- Purpose: gives a cleaning robot's driven wheel its grip on wet tile, wood, carpet and door sills.
- Hub: rigid nylon, 22 mm wide, 54 mm across at its outer edge and widening by 0.6 degrees a side toward the inner edge. No adhesive, no screws.
- The axle runs 35 mm above the floor.
- Wheel bay: 37.6 mm radius about the axle.
- Loads: 20 N on the wheel and up to 0.9 N m of drive torque, at 75 rpm.
- The robot carries a lidar and should not shake on hard floors.
- It must leave no marks and stand water with mild detergent.
- Needed: 400,000 a year.

Grip on sills wants lugs, and a steady ride on tile wants none. I use two rows of 20 lugs, 2 mm high, staggered by half a pitch. Each lug spans 10.4 of the 18 degrees, so one row always bears while the other has its gap.

The tyre is 70 mm across the lugs, to suit the axle's height. Stretched on it grows by about 0.8 mm, which leaves 2.2 mm to the bay.

Stretch alone must hold it. The bore is 1 mm under the hub all along, with the same taper. With a modulus of about 20 MPa and 6.5 mm under the lugs, it presses on the hub with some 0.07 MPa. That holds 0.07 x 3,700 mm² x 0.5 x 27 mm = 3.5 N m, against 0.9.

Ether-based TPU resists wear and water; ester-based grades break down in water. At 6.5 mm, and 8.5 mm through the lugs, it cools slowly: some two minutes a shot. A mould of four cavities then runs about 3,300 hours for the 400,000 a year. The mould parts between the two rows, so each half frees its own lugs.

The part in build123d (millimetres):

```python
"""Tyre."""

import math
from functools import cache
from build123d import *

DRAFT = 0.6
SIDES = (1, -1)  # outer and inner row of lugs; z points outward from the robot
WHEEL_D = 70
WHEEL_W = 22
HUB_D = 54
LUGS = 20


def polar(r, angle, centre=(0, 0)):
    return centre[0] + r * math.cos(math.radians(angle)), centre[1] + r * math.sin(math.radians(angle))


def upward(face):
    return face if face.normal_at().Z > 0 else -face


def wedge(r0, r1, start, end, centre=(0, 0)):
    """A sector of a ring."""
    inner, outer = ([polar(r, a, centre) for a in (start, (start + end) / 2, end)] for r in (r0, r1))
    return upward(Face(Wire([Edge.make_three_point_arc(*outer), Edge.make_line(outer[2], inner[2]), Edge.make_three_point_arc(*inner[::-1]), Edge.make_line(inner[0], outer[0])])))


def prism(outline, z0, z1, draft=DRAFT):
    """The outline lies at z0; the sides lean in toward z1."""
    way = Vector(0, 0, abs(z1 - z0))
    solid = Solid.extrude_taper(outline, way, draft) if draft else Solid.extrude(outline, way)
    return Pos(0, 0, z0) * (solid if z1 > z0 else solid.mirror(Plane.XY))


def peg(d, z0, z1, draft=DRAFT, at=(0, 0)):
    """A round pin, d across at its free end z1 and drafted toward its root z0."""
    height, plane = abs(z1 - z0), Plane((*at[:2], z0), x_dir=(1, 0, 0), z_dir=(0, 0, z1 - z0))
    return Solid.make_cone(d / 2 + height * math.tan(math.radians(draft)), d / 2, height, plane) if draft else Solid.make_cylinder(d / 2, height, plane)


class Pad(BasePartObject):
    """An extrusion with draft."""

    def __init__(self, outline, z0, z1, draft=DRAFT, mode=Mode.ADD):
        super().__init__(prism(outline, z0, z1, draft), mode=mode)


class Boss(BasePartObject):
    """A round boss, d across at its free end z1."""

    def __init__(self, d, z0, z1, draft=DRAFT, mode=Mode.ADD):
        super().__init__(peg(d, z0, z1, draft), mode=mode)


class Bore(Boss):
    """A cored hole, its mouth at z0."""

    def __init__(self, d, z0, z1, draft=0):
        super().__init__(d, z0, z1, draft, Mode.SUBTRACT)


@cache
def make_tyre():
    half, r = WHEEL_W / 2, WHEEL_D / 2
    with BuildPart() as tyre:
        Boss(WHEEL_D - 4, -half, half, 0)
        for side in SIDES:  # two staggered rows of lugs
            with PolarLocations(0, LUGS, -90 + (side < 0) * 180 / LUGS):
                Pad(wedge(r - 3, r, -5.2, 5.2), 0, side * half, 0)
        Bore(HUB_D - 1, -half, half, DRAFT)  # stretched onto the hub
    return tyre.part


result = make_tyre()
```
